This link joins the shoulder and elbow of a 200 kg robot. Origin: shoulder axis on its reducer face; x back, z toward the elbow, y outward (mm).

- Reducer faces at z 0, y 0 and z 800, y −21: 250 mm spigot; 18 M12 on radius 116 and six M16 on radius 86, in three clusters; 8 mm dowel on radius 100; central grease mouth to close.
- Balancer pin, 45 mm, at x 250, z −28, held from y 22 to 102, with four M8 on a 70 mm circle. It pulls 18.9 kN at y −8.
- Shoulder buffers strike at x 24 and 104, z 242, y −66: 215 kN.
- Elbow buffers, two M8 each, sit at x −4 and 66, z 574, y −114: 136 kN.
- Cable brackets, M8 pairs: (24, 232) and (8, 600) at y 127; (0, 770) at y 11.
- 6 mm gauge hole behind each hub.
- Bending 9.1 kN m at the shoulder.
- 300 a year.

Bending, twist and hard blows on the stops call for a closed, tough section. I choose ductile iron EN-GJS-500-14, sand cast with a core between the hubs. At 300 a year the pattern is worth having.

The hubs are 378 and 308 mm across. Two long arcs join them, and the walls between are about 14 mm thick. Two 96 mm windows in the inner side support the core and let the sand out.

Each hub has a ring and three ribs on its floor. Three milled fields leave 36 mm of iron under the screw heads, and a plug in the centre closes the grease mouth.

The stop dogs are 80 × 50 and 70 × 50 mm. Ribs inside tie both walls together beneath them, so a blow does not bend one wall alone. Each rib is drawn twice as long as its dog is wide, and 12 mm more at the rear, so that it ends in the rear wall. Without the 12 mm the elbow dog's rib would end 4 mm short of the rear wall, and sand that thin breaks or burns in. The elbow dog is the harder pressed: 136 kN acts 150 mm above its root of 84 × 64 mm and bends it to about 290 MPa. Grade 400-15 yields at 250 MPa, so I order grade 500-14, with a proof stress of at least 350 MPa agreed for the dogs themselves. A bar of that section cools like a plate 36 mm thick, for which the grade gives 390 MPa. The balancer lug grips its pin over 80 mm, because the pull acts 30 mm outside it. A boss takes an M12 lifting eye. Its thread is 23 mm deep, because the shank of a DIN 580 eye is 20.5 mm long: in a thread of 16 mm the collar would stand 4.5 mm off the boss and the eye could bend under load. The iron behind the boss's face is 36 mm thick, and the drilled hole ends 28 mm in.

The part in build123d (millimetres):

```python
"""Lower arm. J2 is the shoulder, J3 the elbow. x and z are the brief's, but y runs inward, and the shoulder's reducer face lies at y = -168."""

import math
from collections import namedtuple
from functools import cache
from build123d import *

ARM_L = 800  # J2 to J3
PITCH = {4: 0.7, 5: 0.8, 6: 1, 8: 1.25, 10: 1.5, 12: 1.75, 14: 1.5, 16: 2, 20: 2.5}  # M14 is the fine thread of the grease plugs
CLEARANCE = {4: 4.5, 5: 5.5, 6: 6.6, 8: 9, 10: 11, 12: 13.5, 16: 17.5, 20: 22}
DRILL_POINT, JIG_POINT = 140, 118
LEAD_IN = 1
DRAFT = 1.2
BLEND = 6
SMALL_BLEND = 3
PLUG_M = 14
FACE_RING_D = 68
FACE_RING_DEPTH = 2.3
DOWEL_D = 8
DOWEL_HOLE = 13
ZERO_D, ZERO_L = 6, 8  # H7 holes for the gauge pins that J1 to J5 are zeroed with
Reducer = namedtuple("Reducer", "od spigot length nose flange carrier pcd screws m hollow hub motor_at gear_l")
MAIN_REDUCER = Reducer(325, 280, 137, 50, 30, 250, 304, 24, 12, 53, 50, 180, 120)  # RV 500N class: J2 and J3
HUB_R = 189
UPRIGHT_Y = -118
J2_ZERO_Y = (-140, -95)
J2_ZERO_RISE = 15
ELBOW_HUB_R, ARM_BOW_R, ARM_WALL, ARM_EDGE_R = 154, 1320, 14, 7
ARM_PARTING_Y = -207
J2_FACE_Y, J3_FACE_Y = UPRIGHT_Y - MAIN_REDUCER.nose, -147  # the carriers' faces
ARM_OUTER = [(-265, -200), (-265, 150), (-288, 225), (-288, 545), (-254, 665), (-217, 965)]  # y, z
ARM_INNER = [(-112, 965), (-112, 745), (-160, 735), (-204, 590), (-204, 245), (-121, 75), (-121, -200)]
ARM_BLEND_R = 160
HUB_WEB, HUB_PILOT, HUB_FLOOR, HUB_RIB, HUB_CENTRE = 36, 7, 42, 52, 32  # heights over the carrier's face; the pilot reaches back behind it
HUB_RING_R, HUB_CENTRE_R, HUB_RIB_W = 68, 52, 20
SHOULDER_RECESS_R, ELBOW_RECESS_R, SHOULDER_ROOM_R, ELBOW_ROOM_R, RECESS_DRAFT = 168, 132, 166, 138, 8
CLUSTER_BIG_R, CLUSTER_SMALL_R, CLUSTER_BIG_STEP, CLUSTER_SMALL_STEP = 86, 116, 20, 12.5
CLUSTER_IN_R, CLUSTER_OUT_R, CLUSTER_HALF = 71, 128, 37
J2_CLUSTER, J3_CLUSTER = 30, 90
LUG_X, LUG_Z, LUG_R, LUG_Y, LUG_WEB_Y, LUG_BOSS_Y, LUG_BOSS_R = 250, -28, 57, (-262, -190), -205, -270, 50
ARM_PAD_Y, ARM_PADS, ARM_PAD = -295, [(24, 232), (8, 600)], (112, 38)
LIFT_BOSS_Z, LIFT_BOSS_Y, LIFT_BOSS_X, LIFT_BOSS_D = 345, -246, -130, 46
ARM_WINDOWS, ARM_WINDOW_D = (340, 475), 96  # core prints
J2_DOG, J2_DOG_Y = (64, 242, 80, 50), -84  # x, z, width, height
J3_DOG, J3_DOG_Y = (31, 574, 70, 50), -36  # a blow bends its root to 290 MPa, hence EN-GJS-500-14
J3_ZERO_Y = (-160, -70)  # on the backs of the arm's hub and the elbow's barrel, in line at J3 = 0
ROD_PIN_D = 45
ROD_PIN_PCD = 70
BUFFER = (44, 32, 28)
BUFFER_SCREWS = 22
ARM_PLATE_SCREWS = 80
STAND_Z = -30
STAND_SCREWS = 22


def near(y, x=0, z=0):
    """The plane at y that faces -y; its axes are x and z."""
    return Plane((x, y, z), (1, 0, 0), (0, -1, 0))


def ahead(x, y=0, z=0):
    """The plane at x that faces -x."""
    return Plane((x, y, z), (0, -1, 0), (-1, 0, 0))


def behind(x, y=0, z=0):
    """The plane at x that faces +x; its axes are y and z."""
    return Plane((x, y, z), (0, 1, 0), (1, 0, 0))


def radial(r, angle, x, y, z):
    """The plane that faces outward on a barrel about y, at that angle above its back."""
    c, s = polar(1, angle)
    return Plane((x + r * c, y, z + r * s), (0, 1, 0), (c, 0, s))


def back_of(plane):
    return Plane(plane.origin, plane.x_dir, -plane.z_dir)


def polar(r, angle):
    return r * math.cos(math.radians(angle)), r * math.sin(math.radians(angle))


def ring(pcd, count, start=None):
    start = 180 / count if start is None else start
    return [polar(pcd / 2, start + k * 360 / count) for k in range(count)]


def grid(w, h):
    return sorted({(i * w / 2, j * h / 2) for i in (-1, 1) for j in (-1, 1)})


def cluster(r, count, step, first):
    return [polar(r, first + 120 * k + (i - (count - 1) / 2) * step) for k in range(3) for i in range(count)]


def tangent(centre, r, point, side):
    """Where a line from the point touches the circle."""
    dx, dy = point[0] - centre[0], point[1] - centre[1]
    x, y = polar(r, math.degrees(math.atan2(dy, dx) + side * math.acos(r / math.hypot(dx, dy))))
    return centre[0] + x, centre[1] + y


CENTRE = [(0, 0)]
SMALL_CLUSTER, BIG_CLUSTER = (CLUSTER_SMALL_R, 6, CLUSTER_SMALL_STEP), (CLUSTER_BIG_R, 2, CLUSTER_BIG_STEP)
HUB_DOWEL_R = 100
SHOULDER_HUB = near(J2_FACE_Y)
ELBOW_HUB = near(J3_FACE_Y, 0, ARM_L)
Cut = namedtuple("Cut", "kind plane at d depth")


def dowel(plane, at):
    return Cut("ream", plane, [at], DOWEL_D, DOWEL_HOLE)


def zero_hole(plane):
    return Cut("gauge", plane, CENTRE, ZERO_D, ZERO_L)


def hub_cuts(name, frame, first):
    seat = frame.offset(HUB_WEB)
    return {name + " pilot": Cut("seat", back_of(frame.offset(-HUB_PILOT)), CENTRE, MAIN_REDUCER.carrier, HUB_PILOT),
            name + " small": Cut("drill", seat, cluster(*SMALL_CLUSTER, first), CLEARANCE[12], HUB_WEB), name + " big": Cut("drill", seat, cluster(*BIG_CLUSTER, first), CLEARANCE[16], HUB_WEB),
            name + " dowel": dowel(back_of(frame), polar(HUB_DOWEL_R, -first - 60)),
            name + " ring": Cut("spot", back_of(frame), CENTRE, FACE_RING_D, FACE_RING_DEPTH), name + " plug": Cut("thread", frame.offset(HUB_CENTRE), CENTRE, PLUG_M, HUB_CENTRE - FACE_RING_DEPTH)}


J3_BUFFER = Plane((J3_DOG[0] - J3_DOG[2] / 2, J3_DOG_Y - BUFFER[1] / 2 - 2, J3_DOG[1]), (0, 0, 1), (-1, 0, 0))
J3_BACK_BUFFER = Plane((J3_DOG[0] + J3_DOG[2] / 2, J3_BUFFER.origin.Y, J3_DOG[1]), (0, 0, -1), (1, 0, 0))
BUFFER_HOLES = grid(BUFFER_SCREWS, 0)
ARM_PLATE_AT = [near(ARM_PAD_Y, *at) for at in ARM_PADS]
STAND_AT = near(J3_FACE_Y - HUB_CENTRE, 0, ARM_L + STAND_Z)
ARM_CUTS = {
    **hub_cuts("J2", SHOULDER_HUB, J2_CLUSTER), **hub_cuts("J3", ELBOW_HUB, J3_CLUSTER),
    "pin": Cut("bore", near(LUG_BOSS_Y, LUG_X, LUG_Z), CENTRE, ROD_PIN_D, LUG_Y[1] - LUG_BOSS_Y),
    "pin cap": Cut("tap", near(LUG_BOSS_Y, LUG_X, LUG_Z), ring(ROD_PIN_PCD, 4, 0), 8, 20),
    "lower plate": Cut("tap", ARM_PLATE_AT[0], grid(ARM_PLATE_SCREWS, 0), 8, 16),
    "upper plate": Cut("tap", ARM_PLATE_AT[1], grid(ARM_PLATE_SCREWS, 0), 8, 16),
    "stand": Cut("tap", STAND_AT, grid(STAND_SCREWS, 0), 8, 16),
    "lifting eye": Cut("tap", ahead(LIFT_BOSS_X, LIFT_BOSS_Y, LIFT_BOSS_Z), CENTRE, 12, 23),  # the shank of a DIN 580 eye is 20.5 long
    "buffer": Cut("tap", J3_BUFFER, BUFFER_HOLES, 8, 17),
    "back buffer": Cut("tap", J3_BACK_BUFFER, BUFFER_HOLES, 8, 17),
    "J2 zero": zero_hole(radial(HUB_R - 1, J2_ZERO_RISE, 0, J2_ZERO_Y[0], 0)),
    "J3 zero": zero_hole(behind(ELBOW_HUB_R, J3_ZERO_Y[0], ARM_L)),
}


def cutter(cut):
    """The room that one hole or seat takes, with its mouth on z = 0."""
    r, depth = cut.d / 2, cut.depth
    if cut.kind in ("tap", "ream"):
        core, more = ((cut.d - PITCH[cut.d]) / 2, 2 * PITCH[cut.d]) if cut.kind == "tap" else (r - 0.1, 1)
        wall = [(r, 0), (r, -depth), (core, -depth), (core, -depth - more), (0, -depth - more - core / math.tan(math.radians(DRILL_POINT / 2)))]
    elif cut.kind in ("duct", "gauge", "step"):
        wall = [(r, 0), (r, -depth), (0, -depth - r / math.tan(math.radians((DRILL_POINT if cut.kind == "duct" else JIG_POINT) / 2)))]
    elif cut.kind in ("seat", "bore"):
        wall = [(r + LEAD_IN, 0), (r, -LEAD_IN), (r, -depth), (0, -depth)]
    else:
        wall = [(r, 0), (r, -depth), (0, -depth)]
    return turned([(0, 0), *wall])


def rooms(cuts):
    return [cut.plane.location * Pos(*at) * tool for cut in cuts.values() for tool in [cutter(cut)] for at in cut.at]


def outline(points, radius=0):
    """A polygon that faces +z, whichever way its points run. A third number rounds that corner."""
    area = sum(a[0] * b[1] - a[1] * b[0] for a, b in zip(points, [*points[1:], points[0]]))
    with BuildSketch() as sketch:
        with BuildLine():
            Polyline(*(p[:2] for p in (points if area > 0 else points[::-1])), close=True)
        make_face()
        if radius:
            fillet(sketch.vertices(), radius)
        for x, y, r in (p for p in points if len(p) == 3):
            fillet(sketch.vertices().sort_by_distance((x, y, 0))[0], r)
    return sketch.sketch


def turned(profile):
    """A profile of (radius, z), revolved about z."""
    with BuildPart() as part:
        revolve(Plane.XZ * outline(profile), Axis.Z)
    return part.part


def slab(sketch, y0, y1, taper=0):
    """A sketch in x and z, extruded from y0 to y1."""
    with BuildPart() as prism:
        extrude(sketch, abs(y1 - y0), dir=(0, 0, 1), taper=taper)
        if y1 > y0:
            mirror(about=Plane.XY, mode=Mode.REPLACE)
    with BuildPart() as part:
        add(near(y0) * prism.part)
    return part.part


def pad(x, z, w, h, r=6):
    with BuildSketch() as sketch:
        with Locations((x, z)):
            RectangleRounded(w, h, r)
    return sketch.sketch


def disc(r, x=0, z=0):
    with BuildSketch() as sketch:
        with Locations((x, z)):
            Circle(r)
    return sketch.sketch


def drafted(sketch, parting, y0, y1):
    """A sketch in x and z on the parting plane, drawn in with the pattern's draft toward y0 and y1."""
    with BuildPart() as part:
        add([slab(sketch, parting, y, DRAFT) for y in (y0, y1)])
    return part.part


def boss(sketch, top, root):
    """A pad that has the sketch's size on its top face and widens toward its root."""
    with BuildSketch() as wide:
        add(sketch)
        offset(amount=abs(top - root) * math.tan(math.radians(2 * DRAFT)))
    return slab(wide.sketch, root, top, 2 * DRAFT)


def arm_outline(wall=0):
    """Two hubs joined by two hollow arcs that touch both."""
    d2, d3 = ARM_BOW_R + HUB_R, ARM_BOW_R + ELBOW_HUB_R
    z = (d2**2 - d3**2 + ARM_L**2) / (2 * ARM_L)
    x = math.sqrt(d2**2 - z**2)
    r2, r3 = HUB_R - wall, ELBOW_HUB_R - wall
    x2, z2, x3, z3 = x * r2 / d2, z * r2 / d2, x * r3 / d3, ARM_L + (z - ARM_L) * r3 / d3
    with BuildSketch() as sketch:
        with BuildLine():
            ThreePointArc((-x2, z2), (0, -r2), (x2, z2))
            ThreePointArc((x2, z2), (x - ARM_BOW_R - wall, z), (x3, z3))
            ThreePointArc((x3, z3), (0, ARM_L + r3), (-x3, z3))
            ThreePointArc((-x3, z3), (ARM_BOW_R + wall - x, z), (-x2, z2))
        make_face()
    return sketch.sketch


def arm_side(wall=0):
    """The arm seen from the front: it bows outward between its hubs."""
    with BuildPart() as side:
        with BuildSketch(behind(0)) as sketch:
            add(outline([(y + wall, z) for y, z in ARM_OUTER] + [(y - wall, z) for y, z in ARM_INNER]))
            fillet(sketch.vertices().filter_by(lambda v: ARM_INNER[-2][1] < v.Y < ARM_INNER[2][1]), ARM_BLEND_R)
        extrude(amount=2 * HUB_R, both=True)
    return side.part


@cache
def arm_outside():
    """What the pattern of the lower arm forms."""
    with BuildPart() as arm:
        add(drafted(arm_outline(), ARM_PARTING_Y, ARM_PAD_Y, ARM_INNER[0][0] + 5))
        add(arm_side(), mode=Mode.INTERSECT)
        outer = [f for f in arm.faces() if f.normal_at().Y < -0.5]
        fillet([e for f in outer for e in f.edges() if sum(any(e.is_same(o) for o in g.edges()) for g in outer) == 1], ARM_EDGE_R)
        for r, z, y, z0, z1 in ((HUB_R, 0, ARM_INNER[-1][0], ARM_INNER[-2][1] - 5, ARM_L), (ELBOW_HUB_R, ARM_L, ARM_INNER[0][0], 0, ARM_INNER[1][1] + 2)):
            add(slab(disc(r - 0.5, 0, z), ARM_PARTING_Y, y, DRAFT) & slab(pad(0, (z0 + z1) / 2, 3 * HUB_R, z1 - z0), ARM_PAD_Y, 0))
        lug, root = (LUG_X, LUG_Z), HUB_R - 25
        with BuildSketch(mode=Mode.PRIVATE) as ear:
            add(outline([polar(root, 32), tangent(lug, LUG_R, polar(root, 32), -1), lug, tangent(lug, LUG_R, polar(root, -45), 1), polar(root, -45)]))
            add(disc(LUG_R, *lug))
        add(drafted(ear.sketch, ARM_PARTING_Y, LUG_Y[0], LUG_WEB_Y))
        add(boss(disc(LUG_BOSS_R - 8, *lug), LUG_Y[1], LUG_WEB_Y))
        add(boss(disc(LUG_BOSS_R, *lug), LUG_BOSS_Y, LUG_Y[0] + 2))
        add([boss(pad(*at, *ARM_PAD), ARM_PAD_Y, ARM_OUTER[0][0] + 5) for at in ARM_PADS])
        fillet(arm.edges(Select.NEW), SMALL_BLEND)
        add([boss(pad(*J2_DOG), J2_DOG_Y, ARM_PARTING_Y - 2), boss(pad(*J3_DOG), J3_DOG_Y, ARM_PARTING_Y - 2)])
        fillet(arm.edges(Select.NEW), BLEND)
    return arm.part


def hub_recess(frame, r, first):
    """The dished outer side of a hub, with a ring and three ribs on its floor."""
    with BuildPart() as recess:
        deep = J2_FACE_Y - ARM_PAD_Y - HUB_FLOOR
        with Locations(frame.offset(HUB_FLOOR)):
            Cone(r, r + deep * math.tan(math.radians(RECESS_DRAFT)), deep, align=(Align.CENTER, Align.CENTER, Align.MIN))
        with BuildSketch(frame.offset(HUB_FLOOR)) as ribs:
            Circle(HUB_RING_R)
            with PolarLocations(r / 2 + 5, 3, first + 60):
                Rectangle(r + 10, HUB_RIB_W)
            fillet(ribs.vertices().filter_by(lambda v: Vector(v).length < r), BLEND)
        extrude(amount=HUB_RIB - HUB_FLOOR, taper=RECESS_DRAFT, mode=Mode.SUBTRACT)
        fillet(recess.edges().group_by(Axis.Y)[-1], SMALL_BLEND)
    return recess.part


def cluster_pocket(first):
    """The milled field that the screws of one cluster bear on."""
    with BuildSketch() as field:
        Circle(CLUSTER_OUT_R)
        Circle(CLUSTER_IN_R, mode=Mode.SUBTRACT)
        add(outline([(0, 0), polar(2 * CLUSTER_OUT_R, first - CLUSTER_HALF), polar(2 * CLUSTER_OUT_R, first + CLUSTER_HALF)]), mode=Mode.INTERSECT)
        fillet(field.vertices(), 10)
    return field.sketch


HUBS = [(SHOULDER_HUB, SHOULDER_RECESS_R, SHOULDER_ROOM_R, J2_CLUSTER), (ELBOW_HUB, ELBOW_RECESS_R, ELBOW_ROOM_R, J3_CLUSTER)]


@cache
def arm_casting():
    with BuildPart() as arm:
        add(arm_outside())
        extrude(ahead(LIFT_BOSS_X, LIFT_BOSS_Y, LIFT_BOSS_Z) * disc(LIFT_BOSS_D / 2), -20)
        with BuildSketch(mode=Mode.PRIVATE) as room:
            add(arm_outline(ARM_WALL + 1))
            add([disc(HUB_R + 2), disc(ELBOW_HUB_R + 2, 0, ARM_L)], mode=Mode.SUBTRACT)
            add(disc(LIFT_BOSS_D / 2 + 5, LIFT_BOSS_X + 8, LIFT_BOSS_Z), mode=Mode.SUBTRACT)
            add([pad(x + 6, z, 2 * w + 12, ARM_WALL) for x, z, w, _ in (J2_DOG, J3_DOG)], mode=Mode.SUBTRACT)  # ribs tie both walls under the stop dogs, and run into the rear wall
        add(slab(room.sketch, ARM_PAD_Y, 0) & arm_side(ARM_WALL), mode=Mode.SUBTRACT)
        for z in ARM_WINDOWS:
            add(slab(disc(ARM_WINDOW_D / 2, 0, z), LIFT_BOSS_Y, ARM_PARTING_Y + 15), mode=Mode.SUBTRACT)
        for frame, recess_r, room_r, first in HUBS:
            add(hub_recess(frame, recess_r, first), mode=Mode.SUBTRACT)
            add(back_of(frame.offset(-HUB_PILOT)) * turned([(0, 0), (room_r, 0, SMALL_BLEND), (room_r + 2, 42), (0, 42)]), mode=Mode.SUBTRACT)
        for seat in (J3_BUFFER, J3_BACK_BUFFER):
            extrude(seat * pad(0, -BUFFER[1] / 2 + 6, 2 * BUFFER[0], 2 * BUFFER[1]), 6, mode=Mode.SUBTRACT)
    return arm.part


with BuildPart() as arm:
    add(arm_casting())
    for frame, _, _, first in HUBS:
        extrude(frame.offset(HUB_CENTRE) * disc(HUB_CENTRE_R), HUB_RIB, mode=Mode.SUBTRACT)
        for k in range(3):
            extrude(frame.offset(HUB_WEB) * cluster_pocket(first + 120 * k), HUB_RIB - HUB_WEB, mode=Mode.SUBTRACT)
    add(rooms(ARM_CUTS), mode=Mode.SUBTRACT)

result = arm.part
```
